A magnetic crawler that carries a waterjet along steel tanks runs each axle in 6001 bearings, 12 × 28 × 8 mm, outboard of its wheels. Design the piece that holds such a bearing in the housing's side; we need 900 a year.

Measure from the housing's side face, outward positive. The housing has a 38 mm H7 bore, 10 mm deep, with an M4 set screw pointing at the axle at −4.5. The bearing lies from −7 to +1 and the axle ends at +4. A press sleeve must reach the bearing's inner ring (17 mm outside) from outside. Then a bronze sealing ring, 22 mm outside, goes in from +1.5 to +3.5.

A jam loads the bearing with (24 / 0.026 + 24 / 0.036) / 2 ≈ 800 N across. The carriage's 135 N can act along the axle, either way. The tank's wall is 36 mm from the axle's centre. It is wet and gritty there, and worn bearings are changed with a claw puller.

The bearing has to sit true in the housing and still come out again. I turn the cap from 6061-T6, with spigot, bearing seat and ring seat in one chucking, and paint it with the fits masked.

The spigot is 37.97 mm, so it slides into the bore. The set screw bites into it, and on a plain spigot the burr can fill the play of 0.03 to 0.055 mm, jam the cap and score the bore. So the spigot has a groove for the screw's tip, 4 mm wide and 0.5 mm deep, centred at −4.5, in which the burr stays clear of the bore; that leaves 4.5 mm of wall over the bearing. Outward, the bearing rests on a shoulder 3 mm wide; inward, on a circlip in a 29.4 mm groove. When the axle pushes out at one end, it pulls its other bearing inward, and there the circlip draws the cap's flange onto the housing. Beside the screw's groove the wall round the bearing is 5 mm, and 800 N presses on its seat with only 800 / (28 × 8) = 3.6 MPa.

Inside the shoulder the cap is open to 22 mm. The press sleeve passes through, and the bronze ring then fills the opening.

The flange is 68 mm across, which leaves 2 mm to the tank's wall, and 4 mm thick. Behind its rim a rebate 1 mm deep and 4 mm wide gives the puller's claws a hold.

CAD program (CadQuery, mm):

```python
"""Axle cap."""

import cadquery as cq

WIDTH = 134
SIDE = WIDTH / 2
LOBE_R = 34
WELL_OUT = 57
AXLE_BEARING_Y = 60
CAP_CLIP_T = 1.2
GROOVE_PLAY = 0.1
CAP_GROOVE_D, CAP_GROOVE = 29.4, (AXLE_BEARING_Y - SIDE - CAP_CLIP_T - GROOVE_PLAY, AXLE_BEARING_Y - SIDE)  # DIN 472 28
CAP_T, CAP_SPIGOT, CAP_PLAY, CAP_LEAD = 4, 38, 0.03, 0.5
CAP_REBATE_D, CAP_REBATE = 60, 1  # behind the flange, for a puller's claws
CAP_SCREW_Y = 62.5
SCREW_GROOVE, SCREW_GROOVE_DEPTH = (CAP_SCREW_Y - SIDE - 2, CAP_SCREW_Y - SIDE + 2), 0.5  # keeps the set screw's burr clear of the bore
COPPER_D = 22
BEARINGS = {"708": (8, 12.5, 22, 7), "686": (6, 8.2, 13, 5), "6001": (12, 17.1, 28, 8), "6801": (12, 14.9, 21, 5)}  # ISO 15: bore, inner ring, outside, width


def turned(*corners):
    """Half section of a turned piece, from (diameter, z) corners."""
    return cq.Workplane("XZ").polyline([(d / 2, z) for d, z in corners]).close()


spigot = CAP_SPIGOT - CAP_PLAY

inner, seat, (_, _, outside, width) = WELL_OUT - SIDE, AXLE_BEARING_Y - SIDE, BEARINGS["6001"]
part = turned(
    (outside + 0.6, inner), (spigot - 2 * CAP_LEAD, inner), (spigot, inner + CAP_LEAD),
    (spigot, SCREW_GROOVE[0]), (spigot - 2 * SCREW_GROOVE_DEPTH, SCREW_GROOVE[0]),
    (spigot - 2 * SCREW_GROOVE_DEPTH, SCREW_GROOVE[1]), (spigot, SCREW_GROOVE[1]), (spigot, 0),
    (CAP_REBATE_D, 0), (CAP_REBATE_D, CAP_REBATE), (2 * LOBE_R, CAP_REBATE), (2 * LOBE_R, CAP_T - 0.8), (2 * LOBE_R - 1.6, CAP_T),
    (COPPER_D, CAP_T), (COPPER_D, seat + width), (outside, seat + width), (outside, inner + 0.3),
).revolve(360, (0, 0, 0), (0, 1, 0))

z0, z1 = CAP_GROOVE
groove = cq.Workplane("XY").workplane(offset=z0).circle(CAP_GROOVE_D / 2).extrude(z1 - z0)

result = part.cut(groove)
```
